Controls and air parts of a mobile robot stand on thin decks, let in between two chassis rails. Cross-pieces under the rails carry the decks.

Requirements, measured from the middle of the bay and the underside of the rails:
- The rails are 25 mm aluminium tubes, centred 54 mm to each side, with 83 mm of free space between them.
- The deck is a 3 mm sheet, 79 mm wide. Its underside is level with the rails' underside.
- The deck has 5.5 mm holes 33 mm to each side of the middle, and must come off from above with a hand tool, with no nut to hold below.
- Take 1 kg of equipment in a 10 g knock, all on one cross-piece: 100 N at mid-span.
- One robot a year uses six.

Since the deck's underside is level with the rails' underside, the support has to pass below the rails. A flat bar of 6061-T6, 108 mm long, ends on the centrelines of both rails. That leaves 12.5 mm of overlap at each end to weld.

The bar is 20 mm wide and 5 mm thick. With 100 N in the middle of the 83 mm span it sees 2.1 N m on a section modulus of 83 mm³, so about 25 MPa. The thickness is really set by the screws: two M4 threads, 33 mm to each side of the middle, get 5 mm of metal. An M4 x 8 screw through the 3 mm deck then ends flush below, and no nut is needed.

Sawing and two tapped holes make the whole part.

The part in build123d (millimetres):

```python
"""Deck tie. Its origin is the bar's own middle, 2.5 below the underside of the rails; y runs across the bay, z up."""

from build123d import *

WIDTH = 900
TUBE = 25
PANEL, SIGN = 3, 2
FRAME_Y = WIDTH / 2 - PANEL - SIGN
WELL_Y = 312  # from the robot's middle to the near face of the inner rail
OUTER_Y = FRAME_Y - TUBE / 2
INNER_Y = WELL_Y + TUBE / 2
BAY = OUTER_Y - INNER_Y - TUBE
DECK_TIE = (20, 5)
DECK_SCREW = 33
Z = Vector(0, 0, 1)
UP = (Align.CENTER, Align.CENTER, Align.MIN)
DRILL_LIST = []  # diameter, depth, way, mouth and countersink of each hole drawn


def holes(d, depth, way, *points, sunk=0):
    """Drills the part in work from each point along way; sunk is the countersink's diameter."""
    DRILL_LIST.extend((d, depth, way, Vector(point), sunk) for point in points)
    with Locations(*(Plane(point, z_dir=way) for point in points)):
        Cylinder(d / 2, depth, align=UP, mode=Mode.SUBTRACT)
        if sunk:
            Cone(sunk / 2, d / 2, (sunk - d) / 2, align=UP, mode=Mode.SUBTRACT)


def member(way, length, w, h, wall=0, drilled=()):
    """A length of bar or box tube about its middle; w lies along the next axis, h along the one after."""
    across = {"x": Plane.YZ, "y": Plane.ZX, "z": Plane.XY}[way]
    with BuildPart() as part:
        with BuildSketch(across):
            Rectangle(w, h)
            if wall:
                Rectangle(w - 2 * wall, h - 2 * wall, mode=Mode.SUBTRACT)
        extrude(amount=length / 2, both=True)
        for d, depth, along, points, *sunk in drilled:
            holes(d, depth, along, *points, sunk=sum(sunk))
    return part.part


w, t = DECK_TIE

result = member("y", BAY + TUBE, t, w, drilled=[(4, t, -Z, [(0, k * DECK_SCREW, t / 2) for k in (-1, 1)])])
```
